This bracket straddles a servo in its mount and turns about the servo's shaft. Six per robot serve in the legs; in two more it is fixed to the body and the servo turns.
- One side sits on the servo's horn: 24 mm face, spigot 7.9 × 0.8 mm, No. 2 screws on a 16.7 mm circle.
- On the same axis, the other side takes a ball bearing 8 mm across and 4 wide. The inner side of its rim, which is 9.5 mm across, lies 50.4 mm from the horn's face. It must go in by hand from outside.
- Horn and bearing may be on either side.
- The servo and mount sweep a radius of 41 mm about the shaft.
- Beyond that, a flat face parallel to the shaft bolts to a neighbour: 8 mm hole and four No. 2 holes on a 16.7 mm circle. The neighbour is 1.6 mm thick, and its 1/4 in screws have their nuts on this bracket's inner side. The mount's outermost corner stays about 20° or more away from them.
- Loads: 0.94 N m about the shaft; 12.4 N along it.
- Indoors; 1,600 a year.

A strip folded into a C reaches both ends of the shaft with two bends. I use 1.6 mm 5052-H32, which takes the 1.6 mm inside radius, cut by laser, bent and anodised black.

With one arm's inner face on the horn and the other's outer face under the bearing's rim, the outside span is 50.4 + 1.6 = 52 mm. The web's outside stands 45 mm from the shaft, so its inner face clears the 41 mm sweep by 2.4 mm. The screws' ends stand 3.15 mm inside that face, 0.75 mm within the sweep; they pass only because the mount's outermost corner never turns that far.

Both arms have the same holes, so either takes horn or bearing. The large ones are reamed in line to 8.02 mm after bending, since bending alone wouldn't keep them on one axis. A countersink to 8.6 mm outside lets the bearing slip in.

The arms are 24.5 mm wide, with round ends about the shaft. If one takes all 12.4 N, the bending at its root is about 50 MPa. The web has the bolt pattern and two further 3.2 mm holes.

CAD program (OpenSCAD, mm):

```openscad
// Long C bracket. The web's outside is x = 0; the shaft runs along z at x = 45, with z = 0 midway between the arms.

$fn = 96;

SHEET = 1.6;
BEND_R = 1.6;                // inside
BEND = BEND_R + SHEET;       // from a face's outside to the end of its bend
WIDTH = 24.5;                // of web and arms
BIG_HOLE = 8;
SMALL_HOLE = 2.3;
HOLE_CIRCLE = 16.7;
HOLE_R = HOLE_CIRCLE / 2;
M3_HOLE = 3.2;
BEARING_SEAT = 8.02;         // reamed, H7 once anodised, and countersunk: the bearing slips in by hand
SEAT_MOUTH = 8.6;
C_SPAN = 52;
LONG_REACH = 45;
WEB_HOLE_PITCH = 36;
eps = 0.01;

// The pattern in web and arms: a bearing-size hole and four for 2-56 screws.
module hole_pattern(centre = BIG_HOLE) {
    circle(d = centre);
    for (a = [0 : 90 : 270])
        rotate(a) translate([HOLE_R, 0]) circle(d = SMALL_HOLE);
}

// The area within one side of the sheet, with bends of radius r, open end at x = length.
module bend_outline(r, length) {
    half = C_SPAN / 2 - BEND;
    hull() {
        for (y = [-half, half])
            translate([BEND, y]) circle(r);
        translate([BEND, -half - r])
            square([length - BEND, 2 * (half + r)]);
    }
}

// The bent sheet from the side: x along the arms, y along the shaft.
module c_section() {
    length = LONG_REACH + WIDTH / 2 + 1;
    difference() {
        bend_outline(BEND, length);
        bend_outline(BEND_R, length + 1);
    }
}

// The bracket from above, with the arms' round end.
module arm_face() {
    translate([-1, -WIDTH / 2]) square([LONG_REACH + 1, WIDTH]);
    translate([LONG_REACH, 0]) circle(d = WIDTH);
}

module web_holes() {
    hole_pattern();
    for (y = [-1, 1])
        translate([0, y * WEB_HOLE_PITCH / 2]) circle(d = M3_HOLE);
}

module bearing_countersink() {
    translate([0, 0, C_SPAN / 2 - SEAT_MOUTH / 2])
        cylinder(h = SEAT_MOUTH / 2 + eps, r1 = 0, r2 = SEAT_MOUTH / 2 + eps);
}

difference() {
    intersection() {
        rotate([90, 0, 0])
            linear_extrude(height = WIDTH + 2, center = true) c_section();
        linear_extrude(height = C_SPAN + 2, center = true) arm_face();
    }

    translate([-eps, 0, 0]) rotate([90, 0, 90])
        linear_extrude(height = SHEET + 2 * eps) web_holes();

    translate([LONG_REACH, 0, 0]) {
        linear_extrude(height = C_SPAN + 2, center = true)
            hole_pattern(BEARING_SEAT);
        bearing_countersink();
        mirror([0, 0, 1]) bearing_countersink();
    }
}
```
